- Holds one front caster wheel of a robotic lawn mower under its swivelling stem.
- Datum: the stem's upright axis, and the ground.
- Wheel: 75 mm in diameter, 30 wide, on a 38 mm long spacer sleeve and an M6 axle. The axle lies 37.5 mm above the ground and 22 mm behind the stem, so that the wheel trails.
- Stem: its 16 mm collar rests on this part at height 89. An 8 mm tail continues below it. A fixed bush starts only 3 mm above that level.
- Load: up to 180 N upward at the wheel, when one caster takes the whole nose over a bump, plus knocks from roots.
- It turns endlessly, in wet grass that mustn't jam it.
- Needed: 16,000 a year.

A strip bent into a U does the whole job, and at 16,000 a year it can come finished from a progressive die. I take 3 mm S355MC, the cold-forming grade, and bend it round an inside radius of 3 mm, which it takes without cracking; plain S355 would want about 5 mm.

The legs stand 38 mm apart inside, so the axle bolt clamps them on the sleeve while the wheel stays free. The top is flat, with an 8.2 mm hole for the stem's tail, which is riveted over. That keeps the joint low enough for the bush above.

The wheel pushes 22 mm behind the stem: 180 × 22 = 4 N m. Through the hole the top alone, 36 × 3 mm, would see about 74 MPa, and the bent legs stiffen it further. The legs are 38 mm wide at the top and sweep back to a rounded eye at the axle. Between wheel and top there are 11 mm, so clippings can pass. Tumbling takes off the burrs, and zinc protects the cut edges.

The model, in CadQuery:

```python
"""Caster fork."""

import cadquery as cq

CASTER_R = 37.5
TRAIL = 22
FORK_Z, FORK_W, FORK_T, FORK_BEND, FORK_TOP, FORK_EYE = 89, 44, 3, 3, (-22, 16), 10
STEM_TAIL = 8


def fork_leg():
    """The fork's side view, as (x, z)."""
    top, low = FORK_Z - FORK_T - FORK_BEND, CASTER_R - FORK_EYE
    return [
        (FORK_TOP[0], FORK_Z),
        (FORK_TOP[0], top - 7),
        (-TRAIL - FORK_EYE - 2, low),
        (FORK_EYE - TRAIL - 2, low),
        (FORK_TOP[1], top - 16),
        (FORK_TOP[1], FORK_Z),
    ]


half, top = FORK_W / 2, FORK_Z - FORK_T - FORK_BEND

# the space between the legs, under the top plate
inside = (
    cq.Workplane("XY")
    .rect(4 * CASTER_R, FORK_W - 2 * FORK_T)
    .extrude(FORK_Z - FORK_T)
    .edges("|X and >Z")
    .fillet(FORK_BEND)
)

stem_hole = (
    cq.Workplane("XY", origin=(0, 0, top))
    .circle((STEM_TAIL + 0.2) / 2)
    .extrude(FORK_Z + 1 - top)
)

axle_holes = (
    cq.Workplane("XZ", origin=(-TRAIL, 0, CASTER_R))
    .circle(3.2)
    .extrude(FORK_W, both=True)
)

fork = (
    cq.Workplane("XZ")
    .polyline(fork_leg())
    .close()
    .extrude(half, both=True)
    .edges("|Y and <Z")
    .fillet(9)
    .edges("|Y and >X")
    .edges("<Z")
    .fillet(10)
    .edges("|X and >Z")
    .fillet(FORK_BEND + FORK_T)
    .cut(inside)
    .cut(stem_hole)
    .cut(axle_holes)
)

result = fork
```
